This part holds a turning lamp head to an indoor wall, with the head's axis level and 54 mm from the wall; the head is 246 mm long over its end bearings, 54.7 mm across, needs about 1 mm of end play, and should hide what lies behind it. On the axis, an M10 x 1 threaded tube with flats 8.8 mm apart, facing up and down, is clamped at the cord end and must not turn, an M10 x 1 screw is clamped at the other, and a 24 mm bearing flange rubs on the inner face at each end. It hangs on two 4.2 mm screws with 8 mm heads already in the wall, with a third to secure it, and carries 22 N downward plus a 60 N cord pull, either straight down at the cord end, 20 mm outside the bracket, or outward along the axis; of the outward pull the far end takes about 20 N; 20,000 are needed a year.

The sideways cord pull sets the thickness. A U in S235 steel, 50 mm wide, gives two ears 247 mm apart inside, which leaves the head its 1 mm. The weakest section is the back across a keyhole, with 34 mm of width left. The near ear's 40 N acts 53 mm out, so 1.5 mm sheet sees 40 × 53 / 12.75 = 166 MPa against a yield of 235; 1.2 mm sheet would see about 260. Pulled down, the cord bends the near ear edgewise, across its 50 mm width, with 60 × 53 / 625 = 5 MPa; as it hangs 20 mm outside the ear, it also twists it, with 3 × 60 × 20 / (50 × 1.5²) = 32 MPa of shear against a shear yield of about 135.

At 20,000 a year a progressive die pierces, trims and bends it, with 1.5 mm inside radii. The ears taper to a nose of 16 mm radius round the pivot, wider than the 24 mm flange. Both pivot holes are 10.3 mm, and the cord-end one has flats 9.1 mm apart to key the tube, with room for powder coat.

The keyholes, 225 mm apart, have 9 mm entries and 5 mm slots and lie close to the ears. A 5 mm hole, 18 mm above the axis, takes the securing screw.

The model, in CadQuery:

```python
"""Bracket. The back lies on z = 0 and the ears stand up; -x is the top."""

import math
import cadquery as cq

AXIS_X = 54  # wall to pivot axis
BRACKET_L = 250  # over the ears
BRACKET_W = 50
BRACKET_T = 1.5
BEND_R = 1.5
NOSE_R = 16
EAR_ANGLE = 34  # each tapered edge
PIVOT_HOLE = 10.3  # passes M10 x 1
PIVOT_FLATS = 9.1  # two flats in the near hole key the nipple
KEY_PITCH = 225  # two keyholes, close to the ears that load them
KEY_ENTRY, KEY_SLOT, KEY_DROP = 9, 5, 9
FIX_HOLE = 5
FIX_AT = 18
EAR_APEX = AXIS_X + NOSE_R / math.sin(math.radians(EAR_ANGLE))  # where the tapered edges would meet
EAR_STRAIGHT = EAR_APEX - BRACKET_W / 2 / math.tan(math.radians(EAR_ANGLE))

channel = (
    cq.Workplane("XY")
    .box(BRACKET_W, BRACKET_L, EAR_APEX, centered=(True, True, False))
    .edges("|X and <Z")
    .fillet(BEND_R + BRACKET_T)
)
inside = (
    cq.Workplane("XY", origin=(0, 0, BRACKET_T))
    .box(2 * BRACKET_W, BRACKET_L - 2 * BRACKET_T, EAR_APEX, centered=(True, True, False))
    .edges("|X and <Z")
    .fillet(BEND_R)
)

w = BRACKET_W / 2
ear = (
    cq.Workplane("XZ")
    .polyline([(-w, 0), (w, 0), (w, EAR_STRAIGHT), (0, EAR_APEX), (-w, EAR_STRAIGHT)])
    .close()
    .extrude(BRACKET_L, both=True)
    .edges("|Y and >Z")
    .fillet(NOSE_R)
)

pivot = cq.Workplane("XZ", origin=(0, 0, AXIS_X))
near_hole = (
    pivot.circle(PIVOT_HOLE / 2)
    .extrude(BRACKET_L)
    .intersect(pivot.rect(PIVOT_FLATS, 2 * PIVOT_HOLE).extrude(BRACKET_L))
)
far_hole = pivot.circle(PIVOT_HOLE / 2).extrude(-BRACKET_L)

key_entries = cq.Workplane("XY").rarray(1, KEY_PITCH, 1, 2).circle(KEY_ENTRY / 2).extrude(BRACKET_T)
key_slots = (
    cq.Workplane("XY", origin=(-KEY_DROP / 2, 0, 0))
    .rarray(1, KEY_PITCH, 1, 2)
    .slot2D(KEY_DROP + KEY_SLOT, KEY_SLOT)
    .extrude(BRACKET_T)
)
fix_hole = cq.Workplane("XY").center(-FIX_AT, 0).circle(FIX_HOLE / 2).extrude(BRACKET_T)

result = (
    channel.cut(inside)
    .intersect(ear)
    .cut(near_hole)
    .cut(far_hole)
    .cut(key_entries)
    .cut(key_slots)
    .cut(fix_hole)
)
```
